A crane hook needs a gate that lets a sling in and won't let it slip out when slack. Take the pivot's axis as datum: the pivot pin is 4 mm thick, reduced to 3 mm at one end, and runs through a 4 mm thick lug on the hook, whose end is rounded to a 4.2 mm radius about the pivot. The inner face of the hook's tip, where the gate comes to rest, is 38.5 mm below and 3.7 mm to the side. A double spring, 19 mm wide overall, sits round the lug and pushes the gate shut with 1.5 N at its end. When the gate opens inward by 49 degrees, it has to pass the hook's neck, which is about 18 mm thick. It carries none of the hoisted load, but meets slings, knocks and damp hands. 2,000 are needed yearly.

The gate has to be light for a 1.5 N spring, yet stiff enough to take knocks. A channel bent from 1 mm S355 does both. The blank is laser-cut, but the low edges at the gate's end stand only 2.5 mm high, and a press brake needs about 4 mm in this sheet. So a small U-shaped bending tool has to form the sides. Zinc plating protects it.

It is 20 mm wide inside, so the spring fits between its ears and it straddles the neck when open. The web lies 4.4 mm from the pivot, so the gate leans by about 1 degree when its end rests against the inside of the tip. At 39 mm it reaches just past the resting point, so a sling can't push it out. The cheeks stop at about 31 mm, and only the web, with low edges, runs on into the bowl.

Near the pivot the web stops 5.5 mm short, clear of the lug. The cheeks end there in round ears of 4.2 mm radius. One has a 4.1 mm hole and the other 3.1 mm, so the stepped pin goes in from one side and its shoulder rests against the far ear.

The model, in CadQuery:

```python
"""Latch."""

import cadquery as cq

RIVET_HOLES = {3: 3.1, 4: 4.1}
LATCH_L = 39
LATCH_W = 20
LATCH_T = 1
LATCH_WEB = 4.4
LATCH_TOP = 5.5
LATCH_EAR = 4.2
LATCH_RIVET = 4
LATCH_TENON = 3


def latch_cheek():
    """Seen from the side: the web runs on past the cheeks as a tongue."""
    edge = 2 * LATCH_T - LATCH_WEB
    return cq.Workplane("XY").polyline([
        (-LATCH_WEB, -LATCH_TOP),
        (-LATCH_WEB, -LATCH_L),
        (edge + 0.5, -LATCH_L),
        (edge + 0.5, -31.5),
        (3.5, -29.5),
        (2.5, -20),
        (2.8, -7),
        (LATCH_EAR, 0),
        (edge, 0),
        (edge, -LATCH_TOP),
    ]).close()


outer = (
    cq.Workplane("XZ", origin=(10 - LATCH_WEB, 0, 0))
    .rect(20, LATCH_W + 2 * LATCH_T)
    .extrude(LATCH_L, both=True)
    .edges("|Y")
    .fillet(2 * LATCH_T)
)
inner = (
    cq.Workplane("XZ", origin=(10 - LATCH_WEB, 0, 0))
    .rect(20 - 2 * LATCH_T, LATCH_W)
    .extrude(LATCH_L, both=True)
    .edges("|Y")
    .fillet(LATCH_T)
)
latch = outer.cut(inner).intersect(latch_cheek().extrude(LATCH_W, both=True))

for z in (-LATCH_W / 2 - LATCH_T, LATCH_W / 2):
    latch = latch.union(
        cq.Workplane("XY", origin=(0, 0, z)).circle(LATCH_EAR).extrude(LATCH_T)
    )

latch = latch.cut(
    cq.Workplane("XY")
    .circle(RIVET_HOLES[LATCH_TENON] / 2)
    .extrude(LATCH_W, both=True)
)
latch = latch.cut(
    cq.Workplane("XY", origin=(0, 0, LATCH_W / 2))
    .circle(RIVET_HOLES[LATCH_RIVET] / 2)
    .extrude(LATCH_T)
)

result = latch
```
